- Sits between a weighing sensor and the plastic spray tank that rests on it. It passes the weight down and keeps the tank in place sideways.
- Datum: centre of the sensor's top face, which is 48 mm long and 20 mm wide.
- Tank pocket above: with the tank full, its roof stands 9.4 mm up and leans by 1°. Its walls are 16 mm inboard and 32 mm fore and aft.
- The tank grows in the sun and varies from moulding to moulding. It needs at least 3 mm of play across and 4 mm along, and must never touch the sensor.
- Load: 126 N standing full, 380 N in a hard landing.
- Weather, sunlight and spilt spray.
- Four per aircraft, 8,000 a year.

A flat block of rubber does all of this: it yields to the leaning roof, spreads the load and has an edge for the pocket to meet. EPDM stands weather and sun. The pad is cut from 10 mm sheet on a steel-rule die, which costs little and needs no mould.

It is 10 mm thick and of a soft grade, 40 Shore A, so the full tank, which presses with 0.13 MPa on the sensor's top, squeezes it by about 0.6 mm to the required height. Common sheet of 60 to 70 Shore A would yield by only 0.1 to 0.3 mm. At 26 × 56 mm it leaves exactly the play asked for, 3 mm inboard and 4 mm at each end. It also stands 3 mm proud of the sensor on both sides, so a tank that shifts meets rubber and not the sensor, and the reading stays true. Glue on the sensor's top face holds the pad against that push. The corners have a 3 mm radius.

CAD program (CadQuery, mm):

```python
"""Sensor pad."""

import cadquery as cq

SENSOR_LENGTH = 56
SENSOR_PAD_T = 10
PAD_HALF = 13

result = (
    cq.Workplane("XY")
    .rect(2 * PAD_HALF, SENSOR_LENGTH)
    .extrude(SENSOR_PAD_T)
    .edges("|Z")
    .fillet(3)
)
```
